- Where it works: in the belt room of a robot's forearm. A motor sits there on a sliding plate, and a bolt pushes that plate to tighten the belt. This part is the bolt's fixed abutment.
- Datum: the motor's axis and the flat ledge that the plate slides on.
- Sliding plate: 10 thick, with a straight edge 58 from the axis.
- Bolt: M6x40, hexagon head 10 across flats, with a lock nut 5.2 high. It pushes square on that edge.
- Threads in the ledge: two M5, 81 from the axis, 11 to either side of the centre line.
- Room: the ledge ends 115 from the axis; the belt runs 24 above it.
- Push: 500 N while the belt is set.
- Dry and covered.
- Make 500 a year.

A short piece of bright flat bar is enough: S235, sawn to 14 x 36 x 12 mm, drilled, tapped and blackened.

The bolt's thread runs through the 14 mm side, which gives it more than two diameters of engagement. Its axis lies 6.5 mm over the ledge. There it meets the 10 mm plate's edge, and the head, 5.8 mm from centre to corner, turns 0.7 mm clear of the ledge. At mid-height of the plate, 5 mm, it would scrape.

Two 5.5 mm holes, 22 mm apart, take the M5 screws. They leave 5 mm of steel beside the bolt's thread and 4 mm at the ends.

The push tries to tip the block over its rear edge: 500 x 6.5/7 = 464 N, shared by two screws that each clamp with several kilonewtons. With M5 heads on top it stands 17 mm high, 7 mm under the belt. The bolt's head ends about 102 mm from the motor's axis, so it stays on the ledge.

The model, in CadQuery:

```python
"""Tension block. The origin is the middle of its underside, on the ledge and 81 from the motor's axis; x points to the motor, z up from the ledge."""

import cadquery as cq

TENSION_BLOCK = (14, 36, 12)  # along, across, high
TENSION_SCREWS = ((0, -11), (0, 11))
SCREW_CLEARANCE = 5.5  # M5
TENSION_BOLT = (6, 40, 6.5)  # thread, length, height over the ledge

block = (
    cq.Workplane("XY")
    .box(*TENSION_BLOCK, centered=(True, True, False))
    .faces(">Z")
    .workplane(origin=(0, 0, 0))
    .pushPoints(TENSION_SCREWS)
    .hole(SCREW_CLEARANCE)
    .faces("<X")
    .workplane(origin=(0, 0, TENSION_BOLT[2]))
    .hole(TENSION_BOLT[0])
)

result = block
```
